Design one pin for two jobs in the wheel suspension of a floor cleaning robot. The sprung arm is 25.4 mm wide and swings between two steel cheeks, each 4.76 thick, with inner faces 27.8 apart and 8.1 mm holes. At the pivot the arm turns on two polymer bushes of 8 mm bore, each reaching 10 mm into one side of the arm. A second, equal pin 40 mm above it carries a rubber sleeve that limits the swing.

The wheel stands 47 mm to the side of the arm's middle and 90 mm behind the pivot. If the robot rocks on its two drive wheels, each carries 450 N, of which the spring above the axle takes 230. Floor water and detergent reach the pins, and the arm must come out for service. Two of each per robot makes 6,000 a year.

Side load decides this pin. The offset wheel twists the arm with 450 × 47 = 21 N m, which the cheeks, 32.6 mm apart at their middles, answer with 650 N each. The 220 N that the spring leaves, and the sleeve's push of 220 × 90 / 40 = 495 N across it, bring the worse end to about 800 N. The bushes' middles lie 8.6 mm inside the cheeks', so the pivot bends with 6.9 N m. At 7.938 mm diameter that is 140 MPa, against a yield of about 240 for 303.

That diameter is bright bar as bought, and it runs in the 8 mm bushes without turning the surface. Stainless keeps it from rusting into them. I cut it 44.3 mm long, with chamfered ends and a groove near each, 6 mm across and 0.8 wide, for standard E-clips. The grooves start 0.5 mm outside the cheeks, where there is no bending. With a clip at each end the lower pin pushes out from either side. The upper one leaves only outward, on the wheel's side: inward, the battery cradle stops it after 20 mm.

The part in build123d (millimetres):

```python
"""Arm pin."""

import math
from build123d import *

SHEET = 2.66
PLATE = 4.76
ARM_W = 25.4
PIN_D = 7.938
PIN_END = 3
CLIP_D = 6
CLIP_GROOVE = 0.8
BUSH_FLANGE = 1
BUSH_PLAY = 0.2
SIDE_PLAY = 0.5
BRACKET_HALF = 50
LINK_HALF = BRACKET_HALF + SIDE_PLAY + BUSH_FLANGE + SHEET
HANGER_HALF = LINK_HALF + BUSH_FLANGE + SIDE_PLAY + SHEET
ACTUATOR_W = 36
CHEEK_X = ACTUATOR_W / 2 + 0.5
WHEEL_CHEEK_X = ARM_W / 2 + BUSH_FLANGE + BUSH_PLAY
GRIPS = {"Link axle": 2 * LINK_HALF, "Hanger axle": 2 * HANGER_HALF, "Actuator pin": 2 * (CHEEK_X + SHEET), "Arm pin": 2 * (WHEEL_CHEEK_X + PLATE)}


def outline(*corners):
    """A face through corners (u, v) or (u, v, radius)."""
    spots = [Vector(c[0], c[1]) for c in corners]
    ends, edges = [], []
    for k, (corner, p) in enumerate(zip(corners, spots)):
        a, b = (spots[k - 1] - p).normalized(), (spots[(k + 1) % len(spots)] - p).normalized()
        r, half = corner[2] if len(corner) > 2 else 0, math.radians(a.get_angle(b)) / 2
        ends.append((p + a * (r / math.tan(half)), p + b * (r / math.tan(half))))
        if r:
            edges.append(Edge.make_three_point_arc(ends[-1][0], p + (a + b).normalized() * (r / math.sin(half) - r), ends[-1][1]))
    edges += [Edge.make_line(ends[k - 1][1], ends[k][0]) for k in range(len(ends))]
    face = Face(Wire.combine(edges)[0])
    return face if face.normal_at().Z > 0 else -face


def turned(*profile, mode=Mode.ADD):
    """Feature: a profile of (diameter, z) or (diameter, z, radius), revolved about z."""
    with BuildSketch(Plane.XZ) as sketch:
        add(outline(*[(p[0] / 2, *p[1:]) for p in profile]))
    revolve(sketch.sketch, Axis.Z, mode=mode)


def pin_length(name):
    return GRIPS[name] + 2 * (SIDE_PLAY + PIN_END)


name = "Arm pin"

end, groove = pin_length(name) / 2, GRIPS[name] / 2 + SIDE_PLAY
half = [(PIN_D, groove), (CLIP_D, groove), (CLIP_D, groove + CLIP_GROOVE), (PIN_D, groove + CLIP_GROOVE), (PIN_D, end - 0.5), (PIN_D - 1, end), (0, end)]
with BuildPart() as pin:
    turned(*half, *[(d, -z) for d, z in half[::-1]])

result = pin.part
```
